A fan has to pull room air through the whole of a refrigerator's outer coil, and this piece holds it there. Datum: the coil's centre at its base; y to the rear, with the air.

1. The coil's fins fill x = ±100, y = ±40, from 4 to 164 mm high.
2. Plates close the coil's ends. Their inner faces are at x = ±100.1; they span y = ±60 and are 164 mm high.
3. The fan is 120 x 120 x 38 mm and weighs 0.3 kg. Its bore is 115.6 mm, with screw holes on a 105 mm square.
4. The flat base has M4 threads at x = ±85, y = 78.
5. Room: 190 mm high, rearward to y = 100 besides the fan.
6. Warm, dry air. 1,500 a year.

The fan covers a 116 mm circle, while the coil's face is 200 x 160 mm. Set against the fins, it would starve their corners. I stand its wall at y = 60, level with the rear edges of the end plates, which leaves a 20 mm space behind the fins where the air can gather.

End plates and base already close three sides of that space, so this piece adds only the rear wall and a top. The top runs 100 mm forward to the fins' front edge, so no air slips in above them. Under them a 4 mm gap stays open: 800 mm² against the fins' 32,000 mm², so a little air still passes below. The sheet lies just above and behind the end plates. At 199 mm wide its upper bend clears their corners by 0.6 mm a side, which leaves a slit of that width along each edge.

It is one 1 mm galvanised sheet with two bends: top, wall and a 28 mm foot with two 4.8 mm holes. The fan's hole is centred 84 mm up, at the fins' mid-height. The fan's lower edge is then 24 mm above the base. The foot's screws lie beside the fan, where a driver reaches them from above.

The model, in OpenSCAD:

```openscad
// Fan shroud. y = 0 is the wall's front face, 60 mm behind the coil's centre.

$fn = 96;

SHEET = 1;
CLEAR = 4.8;
FAN_PITCH = 105;
FAN_BORE = 115.6;
FIN = [80, 160];
FIN_Z = 4;
END_W = 120;
FOOT_W = 28;
COND_L = 200;
SHROUD_SCREWS = [[-85, 18], [85, 18]];
SIDES = [-1, 1];

eps = 0.01;
top = FIN_Z + FIN[1];

function grid(dx, dy, x = 0, y = 0) =
    [for (i = SIDES, j = SIDES) [x + i * dx / 2, y + j * dy / 2]];

function arc(centre, r, from, to, steps = $fn / 4) =
    [for (k = [0 : steps])
        let (a = from + (to - from) * k / steps)
        centre + r * [cos(a), sin(a)]];

// Section of bent sheet. Inside radii are one thickness.
module strip(t) {
    inner = t;
    outer = inner + t;
    back = -(FIN[0] + END_W) / 2;
    upper = [-inner, top - inner];
    lower = [outer, outer];
    polygon(concat(
        [[back, top]],
        arc(upper, inner, 90, 0),
        arc(lower, outer, 180, 270),
        [[FOOT_W, 0], [FOOT_W, t]],
        arc(lower, inner, 270, 180),
        arc(upper, outer, 0, 90),
        [[back, top + t]]
    ));
}

module fan_holes() {
    circle(d = FAN_BORE, $fn = 192);
    for (p = grid(FAN_PITCH, FAN_PITCH))
        translate(p) circle(d = CLEAR);
}

difference() {
    rotate([90, 0, 90])
        linear_extrude(COND_L - 1, center = true)
            strip(SHEET);

    translate([0, SHEET + eps, FIN_Z + FIN[1] / 2])
        rotate([90, 0, 0])
            linear_extrude(SHEET + 2 * eps)
                fan_holes();

    for (p = SHROUD_SCREWS)
        translate([p[0], p[1], -eps])
            cylinder(d = CLEAR, h = SHEET + 2 * eps);
}
```
